- Link between elbow and wrist of a small robot arm. Datum: elbow axis (x = 0) and the arm's mid-plane. The wrist axis is parallel, at x = 160 mm.
- Elbow: sits in a 93 mm gap. Reducer output Ø38, face 26 mm right, six M5 on 27 mm. Bearing 52 × 7 mm, centred 37.5 mm left, free to slide.
- Elbow stop: a 12 mm pin at 35 mm radius reaches in from the left to 35 mm from mid-plane, through 230° between rubber pads.
- Wrist: 64 mm wide, sweeps 56 mm radius, edges toward the elbow rounded 22.5 mm. Reducer body Ø40, flange seated 40 mm right, six M3 on 47 mm. Bearing carrier Ø33, seated 40 mm left, four M3 on 42 mm.
- Wrist stop: a 6 mm pin through the left cheek, 21.5 mm beyond the wrist axis, its bar held by two M3 on 20 mm.
- Wrist motor: 28 mm square, 70 mm long, lies across at x = 78, fitted from the right, plugs on the left.
- Cables enter through the elbow's left side and leave on the left.
- M3 threads for the motor's plate, the covers, two air plates, cable ties and an earth wire.
- Torque: 44 N m at the elbow, 10 N m at the wrist.
- 800 a year.

A motor and cables have to pass through this link, so it is a hollow box. At 800 a year I sand-cast it in A356 round cores and machine the seats. Strength is no issue: 44 N m over the 80 mm between the top and bottom walls is 550 N in each 5 × 80 mm section, under 2 MPa.

The elbow barrel is 90 mm wide, which leaves 1.5 mm each side in the gap. A 76 mm pocket lets the reducer reach its seat 26 mm from the middle. The left bore is 0.5 mm deeper than the bearing needs, so the bearing floats and the reducer alone sets the side position. Round it runs a 12.6 mm stop slot, 10.5 mm deep, with a pad seat at each end.

At the wrist I mill the fork 68 mm wide with its floor at x = 102, which clears the wrist by 2 mm. The cheeks are 6 mm thick. The motor enters through a 36 × 33 mm opening, and a larger one on the left gives access to its plugs.

The part in CadQuery (millimetres):

```python
"""Forearm."""

import math
import cadquery as cq

FORE_L = 160
TRAVEL = {"J3": (-110, 120)}
STOCK = 2
LEAD_IN = 0.4
SNUG = 0.01
FLOAT = 0.5
PITCH = {2.5: 0.45, 3: 0.5, 4: 0.7, 5: 0.8, 6: 1, 8: 1.25}
CLEAR = {2.5: 2.9, 3: 3.4, 4: 4.5, 5: 5.5, 6: 6.6, 8: 9}
HEAD = {2.5: 4.5, 3: 5.5, 4: 7, 5: 8.5, 6: 10, 8: 13}
LANE = 9
LANES = [-LANE, 0, LANE]
LEFT, RIGHT = 1, -1  # along y
FORE_EARTH = (126, 15)
ARM_Y = 54
ELBOW_R = 46
ELBOW_Y = 45
NOSE_R = 38.5
FORE_Y = 40
SLOT_X, SLOT_Y, SLOT_R, BAY_X = 102, 34, 10.5, (54, 97.5)  # fork of the wrist, milled to leave it 2 all round; motor bay
FORE_SCREWS = [(119, 32.5), (119, -32.5)]
HORN_SCREWS = [(35, 38.5), (35, -38.5)]
PITCH_SLOTS = [(6, -22), (6, 22)]
FORE_TIES = [(116, z) for z in LANES]


def polar(r, angle):
    return r * math.cos(math.radians(angle)), r * math.sin(math.radians(angle))


ELBOW_TIES, ELBOW_TIE_Y = [polar(22, a) for a in (-23, 0, 23)], -17.4  # a key reaches their screws through the bearing's seat
AIR_Z = 22.5
AIR_SCREW_X = (102, 111)
GEAR17 = {"length": 28, "out": 38, "out_pcd": 27, "out_bolts": 6, "out_screw": 5}
GEAR11 = {"body": 40, "pcd": 47, "bolts": 6, "screw": 3}
BELTS = {"J5": {"teeth": 106, "driven": 24, "driver": 24}}
BELT_PITCH = 2
BEARINGS = {"6808": (40, 52, 7)}
BIG_STOP = {"radius": 35, "pin": 12, "pad": 14.5, "pad_h": 8, "pad_t": 5.5}
SMALL_STOP = {"radius": 21.5, "side": 1, "pin": 6, "screw": 3, "pitch": 20}  # side: the dog's, along the fork
BIG_PIVOT = {"bearing": "6808", "depth": 20}
SMALL_PIVOT = {"spigot": 33, "pcd": 42, "screw": 3}
STOP_MARGIN, STOP_GIVE, DOG_PLAY = 0.5, 1.8, 0.3  # degrees from the software limit to the pad, and on to the metal; room beside a dog


def ring(x, pcd, count):
    """Points of a bolt circle in x and z; they straddle the x axis."""
    points = [polar(pcd / 2, 180 / count + 360 * k / count) for k in range(count)]
    return [(x + px, pz) for px, pz in points]


def rods(size, y0, y1, points=((0, 0),)):
    """Cylinders along y, at points in x and z."""
    return cq.Workplane("XZ", origin=(0, y1, 0)).pushPoints(list(points)).circle(size / 2).extrude(y1 - y0)


def block(x0, x1, height, y0, y1):
    return cq.Workplane("XZ", origin=((x0 + x1) / 2, y1, 0)).rect(x1 - x0, height).extrude(y1 - y0)


def bore(x, y, side, size, depth):
    """A seat with a lead-in, sunk from y against its side."""
    r = size / 2
    return (
        cq.Workplane("XY", origin=(x, y, 0))
        .polyline([(0, 0), (r + LEAD_IN, 0), (r, -side * LEAD_IN), (r, -side * depth), (0, -side * depth)])
        .close()
        .revolve(360, (0, 0, 0), (0, 1, 0))
    )


def pitch_radius(teeth):
    return teeth * BELT_PITCH / (2 * math.pi)


def centres(belt):
    """Distance between the pulleys that a belt of whole teeth gives."""
    teeth = belt["teeth"]
    r1, r2, distance = pitch_radius(belt["driven"]), pitch_radius(belt["driver"]), teeth
    for _ in range(8):
        a = math.asin((r1 - r2) / distance)
        distance = (teeth * BELT_PITCH - r1 * (math.pi + 2 * a) - r2 * (math.pi - 2 * a)) / (2 * math.cos(a))
    return distance


MOTOR_X = {"J5": FORE_L - centres(BELTS["J5"])}


def pad_offset(stop):
    """From the middle of a pad's seat to the dog that touches the pad."""
    return stop["pin"] / 2 + stop["pad_t"] - stop["pad"] / 2


def stop_slot(y, stop, depth, start, end):
    """The dog's way around the elbow, with a round seat for a pad at each end."""
    radius, half = stop["radius"], stop["pin"] / 2 + DOG_PLAY
    over = STOP_MARGIN + STOP_GIVE - math.degrees(DOG_PLAY / radius)
    back = math.degrees(pad_offset(stop) / radius)
    a0, a1 = start - over, end + over
    inner, outer = radius - half, radius + half
    slot = (
        cq.Workplane("XZ", origin=(0, y, 0))
        .moveTo(*polar(inner, a0))
        .threePointArc(polar(inner, (a0 + a1) / 2), polar(inner, a1))
        .tangentArcPoint(polar(outer, a1), relative=False)
        .threePointArc(polar(outer, (a0 + a1) / 2), polar(outer, a0))
        .tangentArcPoint(polar(inner, a0), relative=False)
        .close()
        .extrude(depth)
    )
    pads = [polar(radius, a + s * (STOP_MARGIN + back)) for a, s in ((start, -1), (end, 1))]
    return slot.union(rods(stop["pad"], y - stop["pad_h"], y, pads))


FORE_TAPER = math.degrees(math.asin((ELBOW_R - NOSE_R) / FORE_L))


def forearm_body(inset, y0, y1):
    (x0, z0), (x1, z1) = polar(ELBOW_R - inset, 90 - FORE_TAPER), polar(NOSE_R - inset, 90 - FORE_TAPER)
    return (
        cq.Workplane("XZ", origin=(0, y1, 0))
        .moveTo(x0, z0)
        .threePointArc((inset - ELBOW_R, 0), (x0, -z0))
        .lineTo(FORE_L + x1, -z1)
        .threePointArc((FORE_L + NOSE_R - inset, 0), (FORE_L + x1, z1))
        .close()
        .extrude(y1 - y0)
    )


BARREL_R = ELBOW_R - 1.6
SLOT_DEPTH = 10.5
CHEEK = 7  # depth of the holes through a cheek

# hollow of the casting
core = (
    forearm_body(5, -34, 33)
    .intersect(block(-60, BAY_X[1], 120, -50, 50))
    .faces("|Y")
    .edges()
    .fillet(2.5)
    .cut(rods(2 * (ELBOW_R - 4), -50, ELBOW_TIE_Y))
    .cut(rods(2 * (ELBOW_R - 4), ELBOW_Y - SLOT_DEPTH - 3, 50))
    .union(block(BAY_X[0] - 4, BAY_X[1], 66, 0, 70).edges("|Y").fillet(5))
    .union(block(MOTOR_X["J5"] - 18, MOTOR_X["J5"] + 18, 33, -70, 0).edges("|Y").fillet(4))
    .union(rods(2 * 22, 0, 70))
    .union(rods(2 * (ELBOW_R - 8 - STOCK), -70, -28 - STOCK))
)

# fork of the wrist
gap_end = FORE_L + 2 * NOSE_R
fork_gap = (
    cq.Workplane("XY", origin=((SLOT_X + gap_end) / 2, 0, 0))
    .box(gap_end - SLOT_X, 2 * SLOT_Y, 2 * ELBOW_R)
    .edges("|Z")
    .fillet(SLOT_R)
)

arm = (
    forearm_body(0, -FORE_Y, FORE_Y)
    .union(rods(2 * BARREL_R, -ELBOW_Y, ELBOW_Y))
    .cut(core)
    .cut(fork_gap)
)

# The hub between the cheeks: the seat of the reducer's output on the right, and on the left the bore in which the support bearing floats.
face, seat = GEAR17["length"] - ARM_Y, ARM_Y - BIG_PIVOT["depth"] - FLOAT
outer = BEARINGS[BIG_PIVOT["bearing"]][1]
wall = 7
output_screws = ring(0, GEAR17["out_pcd"], GEAR17["out_bolts"])
arm = (
    arm.cut(rods(2 * ELBOW_R - 16, -ELBOW_Y, -28))  # gear room
    .cut(bore(0, -28, RIGHT, GEAR17["out"], 28 + face))  # output seat
    .cut(rods(CLEAR[GEAR17["out_screw"]], face, face + wall + 1, output_screws))  # output screws
    .cut(rods(outer - 2, seat - 9, ELBOW_Y))  # cable way
    .cut(bore(0, ELBOW_Y, LEFT, outer + SNUG, ELBOW_Y - seat))  # bearing seat
    .cut(rods(GEAR17["out_pcd"] + HEAD[GEAR17["out_screw"]] + 3, face + wall, face + wall + 2))  # screw face
    .cut(rods(3, -28, ELBOW_TIE_Y, ELBOW_TIES))  # elbow tie mounts
)

# A fork's two cheeks: the reducer's seat on the right, the trunnion's on the left.
dog_x = FORE_L + SMALL_STOP["side"] * SMALL_STOP["radius"]
arm = (
    arm.cut(bore(FORE_L, -FORE_Y, RIGHT, GEAR11["body"], CHEEK))
    .cut(rods(GEAR11["screw"], -FORE_Y, CHEEK - FORE_Y, ring(FORE_L, GEAR11["pcd"], GEAR11["bolts"])))
    .cut(bore(FORE_L, FORE_Y, LEFT, SMALL_PIVOT["spigot"], CHEEK))
    .cut(rods(SMALL_PIVOT["screw"], FORE_Y - CHEEK, FORE_Y, ring(FORE_L, SMALL_PIVOT["pcd"], 4)))
    .cut(rods(SMALL_STOP["pin"], FORE_Y - CHEEK, FORE_Y, [(dog_x, 0)]))
    .cut(rods(SMALL_STOP["screw"], FORE_Y - CHEEK, FORE_Y, ring(dog_x, SMALL_STOP["pitch"], 2)))
)

# screws of the motor plate, covers, horns, air plate, ties and earth
motor_screws = [(MOTOR_X["J5"] + x, z) for x, z in PITCH_SLOTS]
blind_air_screws, air_screws = [[(x, s * AIR_Z) for s in (1, -1)] for x in AIR_SCREW_X]
arm = (
    arm.cut(rods(3, -FORE_Y, CHEEK - FORE_Y, motor_screws + FORE_SCREWS + HORN_SCREWS))
    .cut(rods(3, FORE_Y - CHEEK, FORE_Y, FORE_SCREWS + air_screws + FORE_TIES + [FORE_EARTH]))
    .cut(rods(3, FORE_Y - 9, FORE_Y, HORN_SCREWS))
    .cut(rods(3, FORE_Y - CHEEK, FORE_Y, blind_air_screws))
    .cut(rods(3 - PITCH[3], FORE_Y - CHEEK - 2 * PITCH[3], FORE_Y, blind_air_screws))
)

arm = arm.cut(stop_slot(ELBOW_Y, BIG_STOP, SLOT_DEPTH, 180 + TRAVEL["J3"][0], 180 + TRAVEL["J3"][1]))

result = arm
```
